- Carries a bicycle pedal on its left crank; the pedal turns round it.
- Distances run outward from the crank's face.
- Crank: 9/16 x 20 TPI left-hand thread, tightened from behind with a hexagon key to 40 N m.
- Lip seal for a 12 mm shaft at 8.1 to 11.1 mm; plain bush, 12 mm bore, at 11.3 to 19.3 mm.
- Bores to clear: 11 mm from 24.8 to 52.8 mm, then 9 mm to 54.3 mm.
- Plain bush, 8 mm bore, at 54.3 to 62.3 mm.
- Ball bearing, 6 mm bore, at 70.3 to 75.3 mm, held by an M5 locknut on its outer side. The room ends at 84.5 mm.
- It must go in from the crank side.
- Worst load: 1,280 N across it at the 8 mm bush, with the 12 mm bush reacting. Margin on yield 1.5.
- Mud, water, salt.
- 50,000 a year.

Since it goes in from the crank side, every step must get smaller toward the tip: 12 mm journal, tapered shank, 8 mm track, 6 mm bearing seat, M5 thread.

The worst bending is where the shank is 10.4 mm thick, 34 mm from the 8 mm bush. 1,280 x 34 over 110 mm³ is 395 MPa. I choose 42CrMo4 at 38 HRC, which yields near 1,000 MPa, so the margin holds. A thicker shank would use up the 0.3 mm left inside the 11 mm bore.

Cold forging gives the steps and the socket with little waste; turning, hardening and grinding finish the tracks. This steel rusts in salt, so the spindle is then thinly chrome-plated and baked against hydrogen cracking; the drawn sizes include the plating. An 18 mm flange seats on the crank, with a flare of 4 mm radius behind it and a rounded thread relief in front. The socket takes an 8 mm key. Its corners leave about 1.7 mm to the thread's root, where a 10 mm key would leave only about 0.5 mm. A shallow round undercut ends the bearing seat, so that the inner ring can sit flat on its shoulder. The ring's own corner may be as small as 0.15 mm, so the undercut's corner radius is 0.2 mm, which reaches only 0.1 mm past the seat up the shoulder. A 0.4 mm radius would reach 0.3 mm, and the ring would ride on it.

CAD program (CadQuery, mm):

```python
"""Spindle, drawn along y toward the crank, whose face is at y = 54.3; the brief's distances are 54.3 - y."""

import math

import cadquery as cq

BEARING_Y = -21
BEARING_W = 5
BEARING_BORE = 6
BUSH_Y = 35
JOURNAL_D = 12
BUSH_PLAY = 0.04
SHOULDER_Y, JOURNAL_R = BEARING_Y + BEARING_W, (JOURNAL_D - BUSH_PLAY) / 2
MID_BUSH_Y = (-8, 0)
MID_BUSH_BORE = 8
MID_BUSH_PLAY = 0.03
LAND_Y = MID_BUSH_Y[1] + 1.5
CRANK_D = 14.29
CRANK_Y = 54.3
CRANK_L = 12.2
FLANGE_D, FLANGE_W, RELIEF_D, RELIEF_W, RELIEF_R, FLARE_R = 18, 1.6, 12.4, 2.4, 0.8, 4
SOCKET_AF, SOCKET_DEPTH = 8.1, 8  # for an 8 mm hexagon key
TIP_D = 5
TIP_Y = -29.4
SEAT_Y = BEARING_Y + 1.4
SHANK_D, SHANK_Y, UNDERCUT, UNDERCUT_R = 10.4, 30, 0.1, 0.2  # a round undercut ends the bearing seat and clears the ring's 0.15 corner
TRACK_R, TRACK_Y, TRACK_LEAD = (MID_BUSH_BORE - MID_BUSH_PLAY) / 2, LAND_Y + 0.5, 0.2  # ground, with a lead-in
TIP_EDGE = [(0, TIP_Y), (TIP_D / 2 - 0.5, TIP_Y), (TIP_D / 2, TIP_Y + 0.5), (TIP_D / 2, SEAT_Y), (BEARING_BORE / 2 - 0.2, SEAT_Y),
            (BEARING_BORE / 2, SEAT_Y + 0.2), (BEARING_BORE / 2, SHOULDER_Y - 1.4), (BEARING_BORE / 2 - UNDERCUT, SHOULDER_Y - 1),
            (BEARING_BORE / 2 - UNDERCUT, SHOULDER_Y, UNDERCUT_R)]
TRACK_EDGE = [(TRACK_R - TRACK_LEAD, SHOULDER_Y), (TRACK_R, SHOULDER_Y + 3 * TRACK_LEAD), (TRACK_R, TRACK_Y)]
SHANK_EDGE = [(SHANK_D / 2, SHANK_Y, 20), (JOURNAL_R, BUSH_Y), (JOURNAL_R, CRANK_Y - FLANGE_W - 0.8, FLARE_R), (FLANGE_D / 2, CRANK_Y - FLANGE_W + 0.3)]
CRANK_EDGE = [(FLANGE_D / 2, CRANK_Y), (RELIEF_D / 2, CRANK_Y, RELIEF_R), (RELIEF_D / 2, CRANK_Y + RELIEF_W), (CRANK_D / 2, CRANK_Y + RELIEF_W + 0.9),
              (CRANK_D / 2, CRANK_Y + CRANK_L - 0.9), (CRANK_D / 2 - 0.9, CRANK_Y + CRANK_L), (0, CRANK_Y + CRANK_L)]


def outline(corners):
    """A sketch through corners (x, y) or (x, y, radius)."""
    points = [c[:2] for c in corners]
    sketch = cq.Sketch().polygon(points + points[:1])
    for x, y, radius in (c for c in corners if len(c) > 2):
        sketch.reset().vertices(cq.selectors.NearestToPointSelector((x, y, 0))).fillet(radius)
    return sketch.reset()


socket = (
    cq.Workplane("XZ", origin=(0, CRANK_Y + CRANK_L, 0))
    .polygon(6, SOCKET_AF / math.cos(math.pi / 6))
    .extrude(SOCKET_DEPTH)
    .rotate((0, 0, 0), (0, 1, 0), 30)
)

spindle = (
    cq.Workplane("XY")
    .placeSketch(outline(TIP_EDGE + TRACK_EDGE + SHANK_EDGE + CRANK_EDGE))
    .revolve(360, (0, 0, 0), (0, 1, 0))
    .cut(socket)
)

result = spindle
```
